Two of these close the outer ends of a robot's shoulder gearboxes, which makes 2,400 a year, and each also backs up a taper bearing whose preload is set by a ring of shims. With the gearbox's outer face as datum, the bore is 100 mm, the bearing's outer ring ends 12 mm deep, and the shims add about 1 mm on top of it. The face has three M6 holes, threaded 16 mm deep and evenly spaced on a 115 mm circle. The bearing's cage needs a clear 91 mm, and screw heads on the turning shaft, 67 mm across their circle, rise to 2 mm below the face. At peak load the bearing pushes outward with about 12 kN. There is oil inside, and dust and chips outside.

The cap is a lid and a thrust stop in one, so a spigot reaches 11 mm into the bore and presses on the shims. It is hollowed to 91 mm for the cage. The hollow ends 1 mm below the gearbox's face, which clears the turning screw heads by 1 mm.

Ductile iron is cast as a simple round blank and turned all over where it fits. The weakest ring lies under the O-ring groove, 2.95 mm thick. There 12 kN over π × 94 × 2.95 = 870 mm² gives only 14 MPa.

The O-ring, of 2 mm cord, seals on the bore itself, so the oil stays in whatever the shims measure.

The flange is 131 mm across and 9 mm thick. Three M6 screws on a 115 mm circle hold it, at 4 kN each at peak, with their heads sunk 5 mm.

CAD program (CadQuery, mm):

```python
"""Hub cap. z runs outward along the bore; the gearbox's outer face lies at z = 204 (HUB_FACE)."""

import cadquery as cq

LEAD_IN = 0.5
SLIP = 0.03
SHIM = 1
CORD_ROOM = 1.55
CLEAR = {3: 3.4, 4: 4.5, 5: 5.5, 6: 6.6, 8: 9, 10: 11, 12: 13}
SINK = {3: 6.5, 4: 8, 5: 10, 6: 11, 8: 15}

HUB_FACE = 204
OUTER_CUP = 192
CAGE_ROOM = 91

CAP_GROOVE = (197, 199.7)

start = OUTER_CUP + SHIM
top = HUB_FACE + 9
spigot = (100 - SLIP) / 2
groove = (100 - 2 * CORD_ROOM) / 2
flange = 131 / 2
room = CAGE_ROOM / 2

# (radius, z) up the outside, then back down the bore
profile = [
    (spigot - LEAD_IN, start),
    (spigot, start + LEAD_IN),
    (spigot, CAP_GROOVE[0] - LEAD_IN),
    (spigot - LEAD_IN, CAP_GROOVE[0]),
    (groove, CAP_GROOVE[0]),
    (groove, CAP_GROOVE[1]),
    (spigot - LEAD_IN, CAP_GROOVE[1]),
    (spigot, CAP_GROOVE[1] + LEAD_IN),
    (spigot, HUB_FACE),
    (flange - LEAD_IN, HUB_FACE),
    (flange, HUB_FACE + LEAD_IN),
    (flange, top - LEAD_IN),
    (flange - LEAD_IN, top),
    (0, top),
    (0, HUB_FACE - 1),
    (room, HUB_FACE - 1),
    (room, start + LEAD_IN),
    (room + LEAD_IN, start),
]

cap = cq.Workplane("XZ").polyline(profile).close().revolve(360, (0, 0), (0, 1))

# screws, with their heads sunk in the flange
result = (
    cap.faces(">Z")
    .workplane(origin=(0, 0, top))
    .polarArray(57.5, 15, 360, 3)
    .cboreHole(CLEAR[6], SINK[6], 5)
)
```
